Needed: the bar that keeps a walking toy's foot level. It hangs behind the leg's main lever, parallel to it, so that foot and body stay square. Datum: X backward from the main lever, Y up from the floor, Z outward from the leg's middle plane.

It joins two steel pins along Z: 4 mm at (11,92), fixed to the body, and 3 mm at (11,28), in the foot. The main lever has its pins at X 0 at the same heights, and is 12 mm wide, with 8 mm round its lower pin. The bar swings 7 degrees each way, 70 times a minute, greased.

Along Z there is room from -1.6 to 5.25 at the top pin, and from -5.2 to 5.2 at the bottom one. Both levers enter the foot through a slot that ends at X 15, where the foot's top is at Y 36.5.

Worst load: a child pushes the sole forward or back with 50 N at floor level. That is 50 × 28 = 1,400 N mm, held by the pair of levers 11 mm apart, so 127 N along the bar, either way. One bar should serve both legs; 120,000 a year.

With 64 mm between its bores, the same as the main lever, the bar completes a parallelogram and the sole stays level.

It is moulded in ABS. The section is a plate 5 mm wide and 2.95 thick, with a rib 3 mm wide that stands 3 mm higher: 24 mm² in all. Pull is no problem, at 127/24 = 5.3 MPa. Push sets the section. With a 4.5 mm plate and a 2 mm rib, the bar would buckle between its pins at about π² × 2,200 × 24/64² = 127 N, which leaves nothing in hand, and any bow in the moulding makes it give way sooner. The wider plate and rib give π² × 2,200 × 37.5/64² = 199 N, about 1.5 times the load. So thick a rib may leave a sink mark on the plate's flat face, which is out of sight in the leg. The wider plate still clears the main lever by 2.4 mm and, at 7 degrees, the end of the foot's slot by 0.4 mm. This load needs a test.

The eyes use the room along the pins. The lower one is 10 mm long and the upper one 6.5, so the bar cannot twist. Bores have 0.15 mm of play and are formed by two core pins that meet inside.

Turned round, the same piece fits the other leg, so one tool does both.

The model, in build123d:

```python
"""Rear link. With the main lever it makes a parallelogram that keeps the sole level."""

import math
from build123d import *

RIB_DRAFT = 0.6
RUN = 0.15
LEAD_IN = 0.3  # chamfer at the mouth of a bore
HIP = 92
ANKLE = 28
LINK_X, PLATE = 11, 3  # the bar's pins behind the main lever's, and the plate's thickness before 0.05 is taken off
PIN_D = 3
HIP_PIN_D = 4
HUB_END = 5


def lean(height, degrees=RIB_DRAFT):
    return abs(height) * math.tan(math.radians(degrees))


def peg(x, y, d, z0, z1, draft=RIB_DRAFT):
    """A round boss or core pin at x, y: d across at z0, and wider by its draft at z1."""
    plane = Plane((x, y, z0), x_dir=(1, 0, 0), z_dir=(0, 0, z1 - z0))
    if not draft:
        return Solid.make_cylinder(d / 2, abs(z1 - z0), plane)
    return Solid.make_cone(d / 2, d / 2 + math.copysign(lean(z1 - z0, abs(draft)), draft), abs(z1 - z0), plane)


def lead_in(x, y, d, z, way):
    """The chamfer at z of a bore d across that opens toward way."""
    return peg(x, y, d - LEAD_IN, z - way * 1.5 * LEAD_IN, z + way * LEAD_IN / 10, 45)


def rib(x0, x1, y0, y1, z0, z1, draft=RIB_DRAFT):
    """A rib or pocket of these sizes at z0, wider by its draft at z1."""
    grow = math.copysign(lean(z1 - z0, abs(draft)), draft)
    ends = [Wire.make_polygon([(min(x0, x1) - g, y0 - g, z), (max(x0, x1) + g, y0 - g, z), (max(x0, x1) + g, y1 + g, z), (min(x0, x1) - g, y1 + g, z)])
            for z, g in ((z0, 0), (z1, grow))]
    return Solid.make_loft(ends, ruled=True)


def eye(x, y, pin, z0, z1):
    """A hub for a steel pin, from the plate's inner face both ways."""
    return [peg(x, y, pin + 4, -PLATE / 2, z, -RIB_DRAFT) for z in (z0, z1) if z != -PLATE / 2]


def bore(x, y, d, z0, z1, waist):
    """A hole from z0 to z1 that two core pins form; they meet at its waist."""
    return [cutter for z, way in ((z0, -1), (z1, 1)) for cutter in (peg(x, y, d, waist, z + way, 0.5), lead_in(x, y, d, z, way))]


with BuildPart() as link:
    with BuildSketch(Plane.XY.offset(-PLATE / 2)):
        with Locations((LINK_X, (ANKLE + HIP) / 2)):
            Rectangle(5, HIP - ANKLE)
    extrude(amount=PLATE - 0.05)
    add(rib(LINK_X - 1.5, LINK_X + 1.5, ANKLE, HIP, HUB_END - 0.5, 0))  # against buckling
    add([*eye(LINK_X, HIP, HIP_PIN_D, -PLATE / 2, HUB_END), *eye(LINK_X, ANKLE, PIN_D, -HUB_END, HUB_END)])
    add([*bore(LINK_X, HIP, HIP_PIN_D + RUN, -PLATE / 2, HUB_END, 1), *bore(LINK_X, ANKLE, PIN_D + RUN, -HUB_END, HUB_END, 0)], mode=Mode.SUBTRACT)

result = link.part
```
